- Lower half of a four-pivot prosthetic knee: it carries two pivots and holds the shin tube.
- Datum: the tube's axis at knee height; x backward, z up.
- Pivots, across the knee: rear (17, -80), front (-23, -88). Each has 10 mm pins in two bushes, 13 mm outside and 11 mm long.
- Rear link: 12 mm thick, in the middle, with a 1 mm washer each side. It rocks forward by about 40 degrees, and a set screw in its eye must be reached from the rear.
- Front links: outside, 40.4 mm apart, with 1 mm washers.
- Tube: 30 mm, its end at z = -119. It must turn for toe direction, then hold.
- Return spring unit on the axis: an 8 mm plunger reaching up to z = -82, and an M20 x 1.5 cup below it, set through the tube.
- Loads: roll-off 3.1 kN down at the front pivot and 2.1 kN up at the rear; kneeling 5.3 kN at each.
- Cover leaves 41 mm each side of the axis at the pivots, and 33 mm at the lower end. 200 a year.

Two accurate pivots, a pocket and a tube socket in one piece suit milling from 7075, anodised.

The block is 38 mm wide, which leaves 0.2 mm of play beside each outer washer. A pocket 14.4 mm wide, open to the rear, takes the rear link and its washers. The cheeks beside it are 11.8 mm, enough for 11 mm bushes. In kneeling each bush sees 5.3 kN / 2 on 110 mm², or 24 MPa. Bosses of 11.5 mm radius leave 5 mm of metal round them.

The pocket's floor is 6 mm thick, with an 8 mm hole that guides the plunger. The M20 thread opens below it into the tube bore, so the cup goes in and is set from underneath.

The tube sits 30 mm deep in a 30.1 mm bore. A 2 mm slit and one M5 screw let it turn and then grip. The screw lies 19.5 mm from the axis, with only 1.7 mm of metal to the bore, so the lugs pull together and do not tip.

CAD program (CadQuery, mm):

```python
"""Knee body."""

import math
import cadquery as cq

SLEEVE_D, SLEEVE_BORE, LEAD_IN = 36, 30.1, 0.6
LUG_X, LUG_END, LUG_W, LUG_H, LUG_SEAT, LUG_FILLET = -19.5, -25.5, 18, 14, 8, 5.5  # the screw lies close to the tube, so that the lugs do not tip into it
SLIT_W, SLIT_R, SLIT_X = 2, 25, -36
LOWER_REAR = (17, -80)
LOWER_FRONT = (-23, -88)
KNEE_W, BOSS_R, END_PLAY = 38, 11.5, 0.2
BUSH_D = 13
WASHER_T = 1
REAR_LINK_T = 12
SLOT_W = REAR_LINK_T + 2 * (WASHER_T + END_PLAY)
BODY_FLOOR, BODY_WALL_X, BODY_SEAT, BODY_BOTTOM = -95.5, -9, -119, -149
STEM_D = 8
CUP_THREAD = 20
CUP_PITCH = 1.5
CUP_ROOF = -101.5


def outline(workplane, circles):
    """A closed wire of lines and arcs that run anticlockwise round circles (x, y, radius); a negative radius is a hollow, 0 a corner."""
    ways = []
    for (x0, y0, r0), (x1, y1, r1) in zip(circles, circles[1:] + circles[:1]):
        ways.append(math.atan2(y1 - y0, x1 - x0) - math.asin((r1 - r0) / math.hypot(x1 - x0, y1 - y0)))
    at = lambda c, way: (c[0] + c[2] * math.sin(way), c[1] - c[2] * math.cos(way))
    path = workplane.moveTo(*at(circles[0], ways[-1]))
    for k, c in enumerate(circles):
        come, go = ways[k - 1], ways[k]
        sweep = (go - come) % math.tau - math.tau * (c[2] < 0)
        if c[2]:
            path = path.threePointArc(at(c, come + sweep / 2), at(c, go))
        path = path.lineTo(*at(circles[(k + 1) % len(circles)], go))
    return path.close()


def turned(profile):
    """The solid that a half section (radius, z) sweeps when it is revolved about z."""
    return cq.Workplane("XZ").polyline(profile).close().revolve(360, (0, 0, 0), (0, 1, 0))


def lug_outline(workplane):
    """A tube sleeve with the lug for its clamp screw."""
    y = LUG_W / 2 + LUG_FILLET
    x = -math.sqrt((SLEEVE_D / 2 + LUG_FILLET + 0.01) ** 2 - y * y)
    return outline(workplane, [(0, 0, SLEEVE_D / 2), (x, y, -LUG_FILLET), (LUG_END + 2, LUG_W / 2 - 2, 2), (LUG_END + 2, 2 - LUG_W / 2, 2), (x, -y, -LUG_FILLET)])


def clamp_cuts(z):
    """The slit and the M5 screw's holes, for a sleeve whose screw lies at z and whose mouth looks down."""
    slit = (cq.Workplane("XZ", origin=(SLIT_X, 0, z)).circle(SLIT_R).extrude(SLIT_W / 2, both=True)
            .union(cq.Workplane("XZ", origin=(SLIT_X, 0, z - SLIT_R / 2)).rect(2 * SLIT_R, SLIT_R).extrude(SLIT_W / 2, both=True)))
    screw = cq.Workplane("XZ", origin=(LUG_X, 0, z))
    return [slit,
            screw.circle(5 / 2).extrude(-20),
            screw.circle(5.5 / 2).extrude(20),
            screw.workplane(offset=LUG_SEAT).circle(9.5 / 2).extrude(20)]


SLOT_CORNER = 4.5


def body_outline(workplane):
    edge = SLEEVE_D / 2
    return outline(workplane, [(edge, BODY_SEAT, 0), (edge + 10, -104, -10), (*LOWER_REAR, BOSS_R), (-4, -60, -17), (*LOWER_FRONT, BOSS_R), (-edge - 10, -110, -10), (-edge, BODY_SEAT, 0)])


BODY_SCREW_Z = BODY_BOTTOM + LUG_H / 2
CUP_THREAD_END = CUP_ROOF - 3

bottom = cq.Workplane("XY", origin=(0, 0, BODY_BOTTOM))
block = body_outline(cq.Workplane("XZ")).extrude(KNEE_W / 2, both=True)
sleeve = bottom.circle(SLEEVE_D / 2).extrude(BODY_SEAT - BODY_BOTTOM)
lug = lug_outline(bottom).extrude(LUG_H)

slot = (
    cq.Workplane("XY", origin=(BODY_WALL_X + KNEE_W, 0, BODY_FLOOR))
    .box(2 * KNEE_W, SLOT_W, KNEE_W, centered=(True, True, False))
    .edges("|Z").fillet(SLOT_CORNER)
)
bore = turned([(0, BODY_BOTTOM), (SLEEVE_BORE / 2 + LEAD_IN, BODY_BOTTOM), (SLEEVE_BORE / 2, BODY_BOTTOM + LEAD_IN), (SLEEVE_BORE / 2, BODY_SEAT), (CUP_THREAD / 2, BODY_SEAT),
               (CUP_THREAD / 2, CUP_THREAD_END), ((CUP_THREAD - CUP_PITCH) / 2, CUP_THREAD_END), ((CUP_THREAD - CUP_PITCH) / 2, CUP_ROOF), (STEM_D / 2, CUP_ROOF),
               (STEM_D / 2, BODY_FLOOR), (0, BODY_FLOOR)])
bushes = cq.Workplane("XZ").pushPoints([LOWER_FRONT, LOWER_REAR]).circle(BUSH_D / 2).extrude(KNEE_W / 2, both=True)

body = block.union(sleeve).union(lug).cut(slot).cut(bore).cut(bushes)
for tool in clamp_cuts(BODY_SCREW_Z):
    body = body.cut(tool)

result = body
```
